A vacuum fan's motor lies level in a split plastic housing and must not pass its hum into it. Your part carries the rear end; another mount carries the front.

Zero is the end face of the motor's rear bearing boss. The boss is 28 mm in diameter and 10 mm long, with a 10 mm hole in its end that should stay open. The housing's neck round it is 36 mm in bore and reaches 6 mm along the boss from zero. The housing's end wall is 4 mm beyond zero on the axis, and cones toward the boss by 5°.

The motor weighs 0.83 kg, so about 4 N rests here. It runs at 35,000 rpm for some 15 seconds at a time, with a starting torque of up to 0.3 N m. The air is warm and dry. The part goes on the motor first; then the housing closes over both. Plan for 50,000 a year.

Hum is stopped only if no hard face touches, so the boss gets a rubber cup that fills the gap both round it and behind it. EPDM withstands the warm air and is pressed in a simple round mould.

The sleeve is 37 mm outside in the 36 mm neck, so closing the housing squeezes it by 0.5 mm a side. That grip carries the 4 N and helps to resist the starting torque. The sleeve covers 7 mm of the boss, 1 mm more than the neck, so the neck's edge can't touch metal. It stops 3 mm short of the motor's frame.

The end is 3.8 mm thick near the middle and 2.7 mm at the rim. It follows the 5° cone and is squeezed by about 0.3 mm throughout, which takes up end play. A 12 mm hole keeps the boss's own hole open. A small chamfer at the mouth starts it on the boss.

CAD program (CadQuery, mm):

```python
"""Tail ring. Round the motor's rear bearing boss, whose end lies on z = 0."""

import cadquery as cq

TAIL_D = 28
RING_T = 4

seat = TAIL_D / 2
outermost = cq.selectors.RadiusNthSelector(-1)

ring = (
    cq.Workplane("XZ")
    .polyline(
        [
            (6, 0),
            (6, RING_T - 0.2),
            (seat + RING_T + 0.5, RING_T - 1.3),
            (seat + RING_T + 0.5, -7),
            (seat + 0.5, -7),
            (seat, -6),
            (seat, 0),
        ]
    )
    .close()
    .revolve(360, (0, 0), (0, 1))
)
ring = ring.edges(outermost).edges(">Z").fillet(1.5)
ring = ring.edges(outermost).edges("<Z").fillet(0.8)

result = ring
```
